Four flat frames of a model telescope, each 12 mm thick, have to be held at their pitch by straight members on the outside. This one serves the side that also carries two instrument boxes.

Datum: the underside of the lowest frame. The frames' edges have tapped M4 holes at 6, 246, 486 and 726 mm, and the top frame ends at 732 mm. A flat ring lies against the underside of the lowest frame and another on top of the top frame; both reach across the members' ends. Two members stand side by side on each face, 92 mm between centres. The boxes' feet lie across both, and each foot is held by an M4 screw into each member, at 358 and 520 mm. The feet need a flat seat, and the frames' fixings may not stand proud.

Expect under 150 N along the member and about 0.2 kg a box. Indoors. Two a year.

The load is slight; threads and screw heads decide the section. Flat aluminium bar, 25 x 8 mm, gives an M4 thread 8 mm of depth, twice its diameter, so the box screws need no nuts behind. The same 8 mm sinks the countersunk heads at the frames. At 150 N the stress is about 1 MPa.

The bar is 731 mm long, 0.5 mm short of the outermost frames' faces at each end. At 732 mm, flush with them, it would leave the saw no room: an end that stands proud holds a ring off its frame. The holes sit at the frames' heights, so the first is 5.5 mm from the lower end. The members on the other three faces end between the same rings, and their designer is asked for the same 731 mm. Everything is drilled in a jig from the outer face in one setting: four countersunk holes for the frames and two tapped holes for the boxes. This matters because the holes' spacing sets the pitch of the frames.

Drawn bar is flat enough as a seat, and is only painted.

The part in FreeCAD (millimetres):

```python
"""Side longeron. The underside of the lowest frame, the brief's datum, is at z = 34; the bar's back is at x = 0."""

import FreeCAD as App
import Part
from FreeCAD import Vector

CLEAR = {3: 3.4, 3.5: 3.9, 4: 4.5, 5: 5.5, 6: 6.6, 8: 9.0, 10: 11.0}  # ISO 273 medium
SINK = 2.24  # ISO 10642 head, times the thread
LEAD_IN = 0.4
COLLAR_T = 20
BASE_T = 10
FLANGE_T = 4
TRUSS_Z, BAY, FRAME_T = COLLAR_T + BASE_T + FLANGE_T, 240, 12
FRAME_Z = [TRUSS_Z + BAY * k for k in range(4)]
TRUSS_TOP = FRAME_Z[3] + FRAME_T
BAR_W = 25
BAR_T = 8
END_GAP = 0.5  # at each end, for the saw: a proud end would hold a ring off its frame
LOWER_BOX, UPPER_BOX = (273, 125), (462, 98)  # z and height
BOX_FOOT_T = 12


def countersunk(at, size):
    return at, CLEAR[size], SINK * size


def tapped_through(at, size):
    return at, size, size + LEAD_IN


def drill(part, holes):
    """Drills the holes in the part that is being built."""
    for at, d, sink in holes:
        part = part.cut(Part.makeCylinder(d / 2, BAR_T + 0.5, at, INWARD))
        part = part.cut(Part.makeCone(sink / 2, 0, sink / 2, at, INWARD))
    return part


INWARD = Vector(-1, 0, 0)
FRAME_SCREW_Z = [z + FRAME_T / 2 for z in FRAME_Z]
SMALL_BOX_SCREW_Z = [z + height - BOX_FOOT_T / 2 for z, height in (LOWER_BOX, UPPER_BOX)]
LONGERON_SPAN = (TRUSS_Z + END_GAP, TRUSS_TOP - END_GAP)


def bar_holes(sunk, threaded):
    return ([countersunk(Vector(BAR_T, 0, z), 4) for z in sunk]
            + [tapped_through(Vector(BAR_T, 0, z), 4) for z in threaded])


SIDE_LONGERON_HOLES = bar_holes(FRAME_SCREW_Z, threaded=SMALL_BOX_SCREW_Z)
span = LONGERON_SPAN
holes = SIDE_LONGERON_HOLES

bar = Part.makeBox(BAR_T, BAR_W, span[1] - span[0], Vector(0, -BAR_W / 2, span[0]))
bar = drill(bar, holes)

result = bar
Part.show(result)
```
